A flat 12 t vehicle has a welded frame with a battery bay in its middle. This cross wall closes one end of the bay and keeps the two main girders upright while each carries about 59 kN.

Places are from the vehicle's centreline and the floor:
- The girders' inner faces are at ±395 mm. The girders are 25 mm thick and have notches, open from below, 25.4 wide and reaching up to 65.2, to locate the wall.
- The deck's underside is at 420; nothing may hang below 35.
- Two pocket walls, from 272.5 to 297.5 on each side, meet the wall. Each has a lug, 35 to 65 high, that passes through its plane.
- On each side, cables pass between 317 and 373 across and between 268 and 392 high. They need a lined edge, 2 mm thick.
- The frame is welded upside down, without a jig for this wall.
- 60 a year.

The wall has to find its own place, tie the girders and let the cables by. I cut it by laser from 25 mm S235, which matches the girders and pocket walls. Hot-rolled plate may be up to 1.3 mm thicker (EN 10029, class A), and a lug is then up to 0.9 mm too thick for a notch of 25.4. So this wall's notches are 26.7 wide, which leaves 0.4 mm beside the thickest plate. This wall's own lugs need the same room, so I ask the girders' designer to widen those notches to 26.7 too, with the extra 1.3 mm on the bay's side; the other edge then still places this wall. Plate of exactly 25 mm leaves a gap of 1.7, which the welds close.

The body is 790 mm wide and 385 high, so it fits between girders and deck. At its foot, lugs 30 mm high widen it to 840 and drop into the girders. Two notches, 26.7 wide and open at the bottom, take the pocket walls' lugs in the same way. Their extra 1.3 mm is on the outer side, so the inner edge still places a pocket wall to 0.2 mm, whatever its thickness. With the frame upside down, this wall and the pocket walls go in from above, are pushed against the edges that place them, and stand where they should.

Each cable window is 76 x 140 mm, centred 345 out and 330 up. With the lining in, 8 mm remain beside the outermost cables and 6 above and below. The corners are R10, so the edge strip can follow them. Above the window, 20 mm of plate remain under the deck.

CAD program (CadQuery, mm):

```python
"""Bay wall, drawn lying flat: x across from the vehicle's centreline, y up from the floor, z through the plate."""

import cadquery as cq

HEIGHT = 440
CLEARANCE = 35
THICK = 25
HEAVY = 20
DECK_HALF = 420
UNDER_DECK = HEIGHT - HEAVY
INSIDE = DECK_HALF - THICK
WELL_HALF = 272.5
DUCT_IN = WELL_HALF + THICK
LUG_Z = CLEARANCE + 30
SLOT_PLAY = 0.2
PLATE_OVER = 1.3  # hot-rolled plate may be so much thicker than THICK
DUCT_X, DUCT_Z, DUCT = 345, 330, (76, 140)  # cable way through the bay walls
DUCT_R = 10


def field(u0, u1, v0, v1):
    """A plate between four edges."""
    return (
        cq.Workplane("XY")
        .center((u0 + u1) / 2, (v0 + v1) / 2)
        .rect(u1 - u0, v1 - v0)
        .extrude(THICK)
    )


def slot(u0, u1, z0, z1):
    """Room for the lugs or tabs of a plate that stands across this one."""
    return field(u0 - SLOT_PLAY, u1 + SLOT_PLAY, z0 - SLOT_PLAY, z1 + SLOT_PLAY)


ducts = (
    cq.Workplane("XY")
    .pushPoints([(-DUCT_X, DUCT_Z), (DUCT_X, DUCT_Z)])
    .rect(*DUCT)
    .extrude(THICK)
    .edges("|Z")
    .fillet(DUCT_R)
)

wall = (
    field(-INSIDE, INSIDE, CLEARANCE, UNDER_DECK)
    .union(field(-DECK_HALF, DECK_HALF, CLEARANCE, LUG_Z))
    # the inner edges place the pocket walls
    .cut(slot(-DUCT_IN - PLATE_OVER, -WELL_HALF, 0, LUG_Z))
    .cut(slot(WELL_HALF, DUCT_IN + PLATE_OVER, 0, LUG_Z))
    .cut(ducts)
)

result = wall
```
